Two of this part, one turned half a turn, meet on a plane through the axis to enclose and screen a gauge's oven and boards. z runs forward from the rear edge.

- Rear: 12.7 mm tube on the axis. At z = 10, square to the split, an M4-threaded lug, its face 33.5 mm out.
- Oven foam: 69.5 mm across.
- Panel board: 65 mm across, z = 78.6 to 80.2. It steadies the front; its earth finger presses outward at z = 84.7.
- Face plate: 70.4 mm across, back at z = 87.59. In line with the bezel's four beads it is notched to 32.5 mm radius, so that hooks can pass and spring inward.
- Bezel: 71 mm bore from z = 80.6, narrowing to 70.7. Four beads, 38 to 52° from the split, reach in to 34.8 mm radius and catch at z = 87.2. Its 4 mm notches at the split end at z = 85.5.
- Label: 15 × 57 × 0.2 mm, at z = 66.5.

Expect 100 N sideways at z = 91 and 70 °C. Limit: 85 mm diameter. 6,000 a year.

One moulding has to mate with itself. One long edge therefore carries a 1 mm tongue and the other its rebate. PC-ABS V0 takes the 70 °C, and conductive paint inside does the screening and meets the earth finger.

The wall is 2.2 mm at the rear and 2.7 mm in the grooved front band; the 69.8 mm bore clears the foam. At the rear a boss seats on the lug and sinks the screw head; over both bosses the case measures 77 mm. 

The case can pivot on its rear screws, so a ledge closes round the panel board with 0.1 mm play. It takes up to 100 × 81 / 69.4 = 117 N.

Each half has two hooks for the bezel, 0.9 mm thick. They bend 0.5 mm over 7 mm: 1.5 × 0.9 × 0.5 / 7² = 1.4% strain. Keys at the split stand in the bezel's notches and stop it turning. The label lies in a 0.3 mm recess, below rubbing height.

The part in build123d (millimetres):

```python
"""Case half."""

from build123d import *

PLAY, EDGE = 0.1, 0.3
LENGTH, BAND_R, REAR_R, REAR_FILLET = 91, 37.6, 37.1, 1
BAND_Z, SHOULDER_Z = 47.5, 80.5
GROOVES, GROOVE_Z, GROOVE_PITCH = 9, 49, 3.5
GROOVE_W, GROOVE_DEPTH, GROOVE_END = 0.9, 0.5, 3.2
RECESS_W, RECESS_L, RECESS_DEPTH = 54.5, 16, 0.3
BOSS_Z, BOSS_D, BOSS_TOP, HEAD_POCKET, HEAD_SEAT = 10, 10, 38.5, 8, 36.2
SEAM_DEPTH, SEAM_W = 1, 0.55
KEY_R, KEY_W, KEY_L = 36.8, 1.8, 3.5
WALL, REAR_DOME, TUBE_HOLE = 2.2, 2.5, 14
NECK_R, NECK_TIP, LAP, LAP_L, BOSS_FOOT = 35.3, 34.7, 1, 70, 33.5
HOOK_PITCH, HOOK_W, HOOK_T, HOOK_SLIT = 49, 6, 0.9, 1.5  # four snap hooks, evenly round the neck
BEZEL_T = 2.5
BEAD_Z, BEAD_H, BEAD_LAND, BEAD_LEAD, BEAD_BACK = 87.2, 0.6, 0.4, 1.6, 0.35  # a short snap bead at each hook
FACE_T = 0.91
CAN_Z = 10.5
CAN_H = 49.5
BOARD_T = 1.6
BOARD_D = 65
M4_HOLE = 4.5
BOARD_SPACER = 10
STANDOFF_H = 7
RECESS_Z = GROOVE_Z + 5 * GROOVE_PITCH
OVEN_Z = CAN_Z + CAN_H
CONTROL_Z = OVEN_Z + STANDOFF_H
PANEL_Z = CONTROL_Z + BOARD_T + BOARD_SPACER
FACE_Z = LENGTH - BEZEL_T - FACE_T
UP = (Align.CENTER, Align.CENTER, Align.MIN)


def rod(d, z0, z1, mode=Mode.ADD):
    with Locations((0, 0, z0)):
        Cylinder(d / 2, z1 - z0, align=UP, mode=mode)


def bore(d, z0, z1, at=((0, 0),)):
    with Locations(*at):
        rod(d, z0, z1, Mode.SUBTRACT)


def radial(r, angle, z):
    """A place on a wall, with its z pointing outward."""
    return Rot(0, 0, angle) * Location((r, 0, z), (0, 90, 0))


def bead(r):
    """The snap between hooks and bezel: a 20 degree lead-in, a land and a 60 degree back. About 20 N on and 110 N off, at 1.4% strain."""
    return (r, BEAD_Z - BEAD_LAND - BEAD_LEAD), (r - BEAD_H, BEAD_Z - BEAD_LAND), (r - BEAD_H, BEAD_Z), (r, BEAD_Z + BEAD_BACK)


def keep_at_hooks():
    Box(HOOK_PITCH + HOOK_W, 3 * BAND_R, 2 * LENGTH, mode=Mode.INTERSECT)
    Box(HOOK_PITCH - HOOK_W, 3 * BAND_R, 2 * LENGTH, mode=Mode.SUBTRACT)


inner, arm, tip = REAR_R - WALL, NECK_R - BEAD_H, LENGTH - BEZEL_T - 2 * PLAY
ledge = BOARD_D / 2 + PLAY
with BuildPart() as grooves:
    with BuildSketch(Plane.XZ):
        with Locations(*[(BAND_R - GROOVE_DEPTH / 2, GROOVE_Z + k * GROOVE_PITCH) for k in range(GROOVES)]):
            Trapezoid(GROOVE_W, GROOVE_DEPTH, 70, rotation=90)
    revolve(axis=Axis.Z, revolution_arc=180)
    Box(3 * BAND_R, 2 * GROOVE_END, 2 * LENGTH, mode=Mode.SUBTRACT)
    with Locations((0, 0, RECESS_Z)):
        Box(RECESS_W - 1, 3 * BAND_R, 5 * GROOVE_PITCH, mode=Mode.SUBTRACT)
with BuildPart() as recess:
    with BuildSketch(Plane.XZ):
        with Locations((0, RECESS_Z)):
            RectangleRounded(RECESS_W, RECESS_L, 0.5)
    extrude(amount=-2 * BAND_R)
    bore(2 * (BAND_R - RECESS_DEPTH), 0, LENGTH)
with BuildPart() as hooks:
    with BuildSketch(Plane.XZ):
        Polygon((arm + EDGE, SHOULDER_Z), (arm, SHOULDER_Z + EDGE), *bead(NECK_R)[2:], (NECK_R, tip - EDGE), (NECK_R - EDGE / 2, tip),
                (arm - HOOK_T, tip), (arm - HOOK_T, SHOULDER_Z), align=None)
    revolve(axis=Axis.Z, revolution_arc=180)
    keep_at_hooks()
with BuildPart() as p:
    with BuildSketch(Plane.XZ) as wall:  # inside the shoulder a ledge closes round the panel board's edge
        Polygon((TUBE_HOLE / 2, -REAR_DOME), (REAR_R, 0), (REAR_R, BAND_Z - EDGE), (BAND_R, BAND_Z), (BAND_R, SHOULDER_Z - EDGE),
                (BAND_R - EDGE, SHOULDER_Z), (NECK_R, SHOULDER_Z), (NECK_R, SHOULDER_Z + KEY_L), (NECK_TIP, FACE_Z),
                (NECK_R - WALL, FACE_Z), (NECK_R - WALL, SHOULDER_Z), (ledge, PANEL_Z + BOARD_T), (ledge, PANEL_Z),
                (inner, SHOULDER_Z - WALL), (inner, WALL), (TUBE_HOLE / 2, WALL - REAR_DOME), align=None)
        fillet([v for v in wall.vertices() if v.X > TUBE_HOLE and v.Y < BOSS_Z], REAR_FILLET)
    revolve(axis=Axis.Z, revolution_arc=180)
    add([grooves.part, recess.part], mode=Mode.SUBTRACT)
    with Locations((0, 0, SHOULDER_Z)), GridLocations(HOOK_PITCH, 0, 2, 1):
        Box(HOOK_W + 2 * HOOK_SLIT, 3 * BAND_R, LENGTH, align=UP, mode=Mode.SUBTRACT)
    add(hooks.part)
    with Locations(radial(0, 90, BOSS_Z)):
        rod(BOSS_D, BOSS_FOOT, BOSS_TOP)
        fillet(p.edges().filter_by(GeomType.CIRCLE).sort_by(Axis.Y)[-1], EDGE)
        bore(HEAD_POCKET, HEAD_SEAT, BOSS_TOP)
        bore(M4_HOLE, BOSS_FOOT, HEAD_SEAT)
    with BuildSketch():  # vee along the seam, and a flat with 1 degree of draft beside it
        Polygon((BAND_R - SEAM_DEPTH, 0), (BAND_R, 0), (BAND_R, SEAM_W), align=None)
        with Locations((BAND_R - PLAY, 0)):
            Rectangle(1, 2 * GROOVE_END, rotation=1, align=Align.MIN)
        mirror(about=Plane.YZ)
    extrude(amount=SHOULDER_Z, both=True, mode=Mode.SUBTRACT)
    with Locations(*[(k * NECK_R, KEY_W / 2, SHOULDER_Z) for k in (-1, 1)]):  # keys for the bezel's notches
        Box(2 * (KEY_R - NECK_R), KEY_W, KEY_L, align=UP)
    with Locations((inner + LAP / 2, -LAP / 2, SHOULDER_Z / 2)):  # tongue and rebate
        Box(LAP, LAP, LAP_L)
    with Locations((-inner, 0, SHOULDER_Z / 2)):
        Box(2 * (LAP + PLAY), 2 * (LAP + 2 * PLAY), LAP_L + 4 * PLAY, mode=Mode.SUBTRACT)

result = p.part
```
